- Extends a servo's output gear downward: it steadies the gear and turns the angle sensor.
- Datum: underside of the output gear, z 0, on the axis, z up, in mm.
- Gear: 2.0 socket, 2.4 deep, open at z 0. The joint must never slip.
- A free-running gear, bore 1.5, turns on it from z -3.55 to -0.05.
- Lower bearing: plastic bore 1.52, z -5.85 to -4.0. Side force there up to 34 N at stall.
- Sensor: rotor with a sprung slot 1.0 wide, z -8.9 to -6.0. No lost motion allowed.
- Assembly from above, blind. The sensor must be engaged before the output gear drops among its pinion's teeth, whose tops are at z 2.55.
- Yearly need: 200,000.

Bending decides the material. The bearing's 34 N acts 4.9 mm below the gear, and the largest shank that runs in the free gear, with 0.03 mm of play, is 1.47 mm. That gives 34 x 4.9 / 0.31 = 540 MPa. Mild steel would bend, so I turn it from pre-hardened 42CrMo4, which needs no heat treatment afterwards.

The head is 2.02 mm, tight in the gear's socket by 0.02 mm.

Assembly decides the length. To meet the rotor before the teeth meet, the tip must lie below -8.55 mm. I take 9.4 mm, which leaves 0.85 mm for the pointed tip and the flats to find the slot while the gear still turns freely.

Two flats are milled 1.03 mm apart, 0.03 mm wider than the sprung slot, so the sensor follows without play. They are 3.6 mm long and end 0.05 mm above the bearing's lower edge, so nearly all of the shank inside it stays round.

The model, in build123d:

```python
"""Output spindle."""

from build123d import *

BREAK = 0.1
RUN_PLAY = 0.03
SPINDLE_PRESS = 0.02
SPINDLE_BORE = 1.5
SPINDLE_D = SPINDLE_BORE - RUN_PLAY
SOCKET_D, SPINDLE_HEAD_H = 2.0, 2.4  # the spindle's seat in the output gear
SPINDLE_L, SPINDLE_FLATS_L, SPINDLE_TIP_D, SPINDLE_TIP_L = 9.4, 3.6, 0.7, 0.4
POT_SLOT, POT_GRIP = 1.0, 0.03  # the flats are pressed between the rotor's sprung ones, without lost motion
SPINDLE_FLATS = POT_SLOT + POT_GRIP
BASE = (Align.CENTER, Align.CENTER, Align.MIN)


def section(corners):
    """Half a section through the z axis, as (radius, z) corners."""
    with BuildSketch(Plane.XZ, mode=Mode.PRIVATE) as half:
        Polygon(*corners, align=None)
    return half.sketch


def spindle_outline():
    """Outside of the spindle as (radius, z), from its tip to its head, whose underside is z = 0."""
    shank, head = SPINDLE_D / 2, (SOCKET_D + SPINDLE_PRESS) / 2
    return [(SPINDLE_TIP_D / 2, -SPINDLE_L), (shank, SPINDLE_TIP_L - SPINDLE_L), (shank, 0), (head, 0), (head, SPINDLE_HEAD_H - 2 * BREAK), (head - BREAK, SPINDLE_HEAD_H)]


with BuildPart() as spindle:
    revolve(section([(0, -SPINDLE_L), *spindle_outline(), (0, SPINDLE_HEAD_H)]), Axis.Z)
    with Locations((0, 0, -SPINDLE_L)), GridLocations(0, SPINDLE_FLATS + SPINDLE_D, 1, 2):
        Box(2 * SPINDLE_D, SPINDLE_D, SPINDLE_FLATS_L, align=BASE, mode=Mode.SUBTRACT)

result = spindle.part
```
